Design the plate that ties a small quadcopter together. Four arms are clamped beneath it, and the electronics stand on top.

Datum: middle of the body, x across, y rearward, in mm.

- Arms 15.5 mm wide run toward (±113, ±111), clamped out to 51.5 mm. Their bolts are M3 at (±33.5, ±32.9). At full thrust each arm pushes up with about 110 N near its bolt.
- Press nuts for 4.2 mm holes sit at (±15.25, ±15.25).
- M3 posts stand at (±13.2, -66.5), (±13.4, ±29.5) and (±11.7, 83). Together they bring down 60 N from the battery.
- A video transmitter is centred at y = 55, on a 20 mm square of M2 screws. A 30.5 mm square of M3 holes is wanted there as a spare.
- Spare M2 holes at (±10, ±10) and (±16, 0).
- A camera pivots at y = -60, 12.5 mm above the plate. Its lens reaches 14.3 mm forward and must be able to dip.
- 3,000 a year, low cost, dry weather.

Everything that this plate joins lies in one plane, so it is a flat profile routed from 2 mm phenolic laminate. The sheet is cheap, and it insulates under open electronics.

The middle is an X with lobes 15.5 mm wide that cover each arm over its whole clamped length. The 110 N therefore meets the plate right beside a bolt. From the X a nose and a tail run out, 36 mm wide and about 160 mm long overall, to reach the end posts.

The nose ends in two round ears of 4.8 mm radius, which leave 3.2 mm round each post hole. The notch between them gives the lens room to dip. The spare M3 holes lie 1.2 mm from the tail's straight edges. At the rear two, bumps of 4 mm radius raise that to 2.4 mm; the front two keep 1.2 mm.

A 14 x 31 mm slot opens the middle, and four narrow slots lie under the transmitter. The re-entrant corners where nose and tail meet the X have 1.6 mm radii for a 3 mm cutter.

CAD program (build123d, mm):

```python
"""Main plate."""

import math
from build123d import *

M3_HOLE = 3.2
M2_HOLE = 2.2
MOTOR_X, MOTOR_Y = 113, 111
ARM_ANGLE = math.degrees(math.atan2(MOTOR_Y, MOTOR_X))
ROTORS = {
    "front left": (1, -1, 1, 89.5, 39),
    "front right": (-1, -1, -1, 88, 33),
    "rear right": (-1, 1, 1, 27, 48),
    "rear left": (1, 1, -1, 31, 60),
}
CORNERS = [rotor[:2] for rotor in ROTORS.values()]
PLATE_T = 2
WAIST = 24.5
BOW = 32
LOBE_L, LOBE_W = 51.5, 15.5
ARM_BOLT_U = 47
STACK = 30.5  # flight stack standard, M3
SMALL_STACK = 20  # small stack and video transmitter standard, M2
SPARE_X = 16
MAIN_SLOT = (14, 31)
PRESS_NUT_HOLE = 4.2  # M3 broaching nut
INSIDE_R = 1.6
FRONT_POST = (13.2, -66.5)
MID_POST = (13.4, 29.5)
REAR_POST = (11.7, 83)
BODY_W = 36
NOSE_NOTCH_Y = -62
VTX_Y = 55
VENT_X, VENT_W, VENT_L, VENT_PITCH = 4, 4.6, 14, 18
BUMP_R = 4
MAIN_TAIL = [(18, 20, 0), (18, 88.5, 6), (8.5, 88.5, 5), (3, 84, 7)]  # half outline: x, y, corner radius


def on_arm(u, v=0):
    """x and y of a place on the rear left arm."""
    at = Vector(u, v).rotate(Axis.Z, ARM_ANGLE)
    return at.X, at.Y


def fourfold(x, y):
    return [(sx * x, sy * y) for sx, sy in CORNERS]


def both_sides(x, y):
    return [(x, y), (-x, y)]


ARM_BOLTS = fourfold(*on_arm(ARM_BOLT_U))
STACK_SCREWS = fourfold(STACK / 2, STACK / 2)
MID_POSTS = fourfold(*MID_POST)
END_POSTS = both_sides(*FRONT_POST) + both_sides(*REAR_POST)
SPARE_HOLES = fourfold(SMALL_STACK / 2, SMALL_STACK / 2) + both_sides(SPARE_X, 0)
VTX_SCREWS = [(x, VTX_Y + y) for x, y in fourfold(SMALL_STACK / 2, SMALL_STACK / 2)]
VTX_SPARE_HOLES = [(x, VTX_Y + y) for x, y in STACK_SCREWS]


def rounded_outline(corners):
    """A polygon through (x, y, corner radius)."""
    with BuildSketch(mode=Mode.PRIVATE) as outline:
        with BuildLine():
            Polyline([corner[:2] for corner in corners], close=True)
        make_face()
        for x, y, radius in corners:
            if radius:
                fillet(outline.vertices().sort_by_distance((x, y, 0))[0], radius)
    return outline.sketch_local


def mirrored_in_x(half):
    return half + [(-x, y, radius) for x, y, radius in reversed(half)]


def cross_outline():
    """The X with its four square-ended lobes."""
    sin, cos = math.sin(math.radians(ARM_ANGLE)), math.cos(math.radians(ARM_ANGLE))
    waist_r = (WAIST * sin - LOBE_W / 2) / (1 - sin)
    neck = (WAIST + waist_r * (1 - sin), waist_r * cos)
    with BuildSketch(mode=Mode.PRIVATE) as cross:
        with BuildLine():
            TangentArc((WAIST, 0), neck, tangent=(0, 1))
            Polyline(neck, on_arm(LOBE_L, -LOBE_W / 2), on_arm(LOBE_L, LOBE_W / 2))
            TangentArc((0, BOW), on_arm(LOBE_L, LOBE_W / 2), tangent=(1, 0))
            Polyline((0, BOW), (0, 0), (WAIST, 0))
        make_face()
        mirror(about=Plane.YZ)
        mirror(about=Plane.XZ)
    return cross.sketch_local


def nose_outline(notch_y, back_y):
    """Two round ears for the front posts, with a notch for the lens between them."""
    x, y = FRONT_POST
    ear_r = BODY_W / 2 - x
    with BuildSketch(mode=Mode.PRIVATE) as nose:
        with BuildLine():
            Polyline((-BODY_W / 2, y), (-BODY_W / 2, back_y), (BODY_W / 2, back_y), (BODY_W / 2, y))
            for side in (1, -1):
                ThreePointArc((side * BODY_W / 2, y), (side * x, y - ear_r), (side * (x - ear_r), y))
            ThreePointArc((x - ear_r, y), (0, notch_y), (ear_r - x, y))
        make_face()
    return nose.sketch_local


with BuildPart() as plate:
    with BuildSketch() as outline:
        add(cross_outline())
        add(nose_outline(NOSE_NOTCH_Y, 0))
        add(rounded_outline(mirrored_in_x(MAIN_TAIL)))
        with Locations(*both_sides(STACK / 2, VTX_Y + STACK / 2)):
            Circle(BUMP_R)
        roots = [v for v in outline.vertices() if abs(abs(v.X) - BODY_W / 2) < 0.01 and (BOW < abs(v.Y) < LOBE_L or VTX_Y < v.Y < VTX_Y + STACK / 2 + BUMP_R)]
        fillet(roots, INSIDE_R)
        RectangleRounded(*MAIN_SLOT, INSIDE_R, mode=Mode.SUBTRACT)
        with Locations((0, VTX_Y)):
            with GridLocations(2 * VENT_X, VENT_PITCH, 2, 2):
                SlotOverall(VENT_L, VENT_W, rotation=90, mode=Mode.SUBTRACT)
    extrude(amount=PLATE_T)
    with Locations(*ARM_BOLTS, *MID_POSTS, *END_POSTS, *VTX_SPARE_HOLES):
        Hole(M3_HOLE / 2)
    with Locations(*STACK_SCREWS):
        Hole(PRESS_NUT_HOLE / 2)
    with Locations(*SPARE_HOLES, *VTX_SCREWS):
        Hole(M2_HOLE / 2)

result = plate.part
```
